At each end of a washing robot's roller brush, a rubber-sealed 15 x 32 x 9 mm bearing sits in a 10 mm plate, flush with its outer face; the cap shuts it in from the brush side. The plate's inner face is the datum. Four M5 screws on a 44 mm circle come through from outside, holding the head's arm to the plate, and reach 7 mm past the datum; they need their threads here. The bearing's inner ring is 20.4 mm across. A shaft neck of 19 mm turns in the cap at one end of the brush; at the other a 15 mm shaft does, and the neck slides in only when the roller is changed. Screw heads on the roller face the cap 45 mm from the datum, and a key over them needs 35 mm. Spray hits it constantly, and the roller's side thrust is about 13 N. Make 800 a year.

The cap has two jobs: a nut for four screws and a lid for the bearing. As a nut it is 7 mm thick, which uses the full reach of the M5 screws and leaves 38 mm for the key. At 58 mm across it keeps 4.5 mm of metal outside each thread.

As a lid it has a nose 31.9 mm across that enters the plate's bore by 0.9 mm. The bearing lies 1 mm below the face, so the nose stops 0.1 mm short. The screws then clamp arm, plate and cap solidly and do not squeeze the outer ring, while the bearing can hardly shift.

A 27 mm relief inside the nose keeps clear of the turning inner ring. The 20 mm bore leaves 0.5 mm round the 19 mm neck: a narrow gap against spray at the driven end, yet open enough for the neck to slide in at the other. There the 15 mm shaft leaves 2.5 mm in use, so the bearing's own seal must keep the spray out. Turned from 6061-T6 bar, tapped in a jig and anodised.

The part in OpenSCAD (millimetres):

```openscad
// Bearing cap.

$fn = 96;
eps = 0.01;

EDGE = 0.5;  // chamfer on the outer rims
B6002 = [15, 32, 9, 20.4];
HOOD_END_T = 10;
CAP_D = 58;
CAP_T = 7;
CAP_PCD = 44;
CAP_BORE = 20;
CAP_RELIEF = 27;
CAP_PLAY = 0.1;  // the cap's nose stops short of the bearing, so that the screws clamp the plate

CAP_NOSE = [B6002[1] - 0.1, HOOD_END_T - B6002[2] - CAP_PLAY];  // diameter, height

module bolt_circle(d, count = 4) {
    for (k = [0 : count - 1])
        rotate([0, 0, 360 * (k + 0.5) / count])
            translate([d / 2, 0, 0])
                children();
}

// Half section of the turned shape about z
module section() {
    polygon([
        [CAP_RELIEF / 2, -CAP_NOSE[1]],
        [CAP_NOSE[0] / 2, -CAP_NOSE[1]],
        [CAP_NOSE[0] / 2, 0],
        [CAP_D / 2 - EDGE, 0],
        [CAP_D / 2, EDGE],
        [CAP_D / 2, CAP_T - EDGE],
        [CAP_D / 2 - EDGE, CAP_T],
        [CAP_BORE / 2, CAP_T],
        [CAP_BORE / 2, 1],
        [CAP_RELIEF / 2, 1]
    ]);
}

module cap() {
    difference() {
        rotate_extrude() section();
        bolt_circle(CAP_PCD)
            translate([0, 0, -eps])
                cylinder(d = 5, h = CAP_T + 2 * eps);
    }
}

cap();
```
